Four walls hang from the edge of a lid's acrylic top plate, 290 mm square with 3 mm corner radii, and surround a base 274 mm square; 800 walls are needed a year. When the top plate rests on the base it is 31 mm above the bench, and the lid can shift 1 mm sideways. As the lid rises from there a lead is pulled off after 27.8 mm, and until then the walls must keep the side closed against fingers; two opposite walls are also where hands lift the lid, with 26 N in all.

Height is the size that matters here. The wall must still overlap the base after 27.8 mm of lift, and it has 31 mm before it touches the bench. At 28 mm it closes the side by 0.2 mm to spare and stays 3 mm off the bench.

The walls are routed from 5 mm cast acrylic, which solvent cement joins to the top plate. That leaves 280 mm inside, or 3 mm a side round the base, and 2 mm when the lid has shifted. The lifting force is only 13 N a wall, on a cemented edge 285 mm long.

One shape serves all four sides. Each wall is 285 mm long, one thickness short of the lid, and one end butts against the inside of the next wall. The other end forms the lid's corner and has a 3 mm radius on its outer edge to match the top. All other edges stay square for the cement.

The part in CadQuery (millimetres):

```python
"""Skirt wall. One of four walls that butt each against the next; it lies flat, outer face up, and its +x end forms the lid's corner."""

import cadquery as cq

CORNER_R = 3
LID, LID_H, LID_T = 290, 36, 8
SKIRT_T = 5
SKIRT_H, SKIRT_L = LID_H - LID_T, LID - SKIRT_T

wall = (
    cq.Workplane("XY")
    .box(SKIRT_L, SKIRT_H, SKIRT_T, centered=(True, True, False))
    .faces(">Z")
    .edges(">X")
    .fillet(CORNER_R)
)

result = wall
```
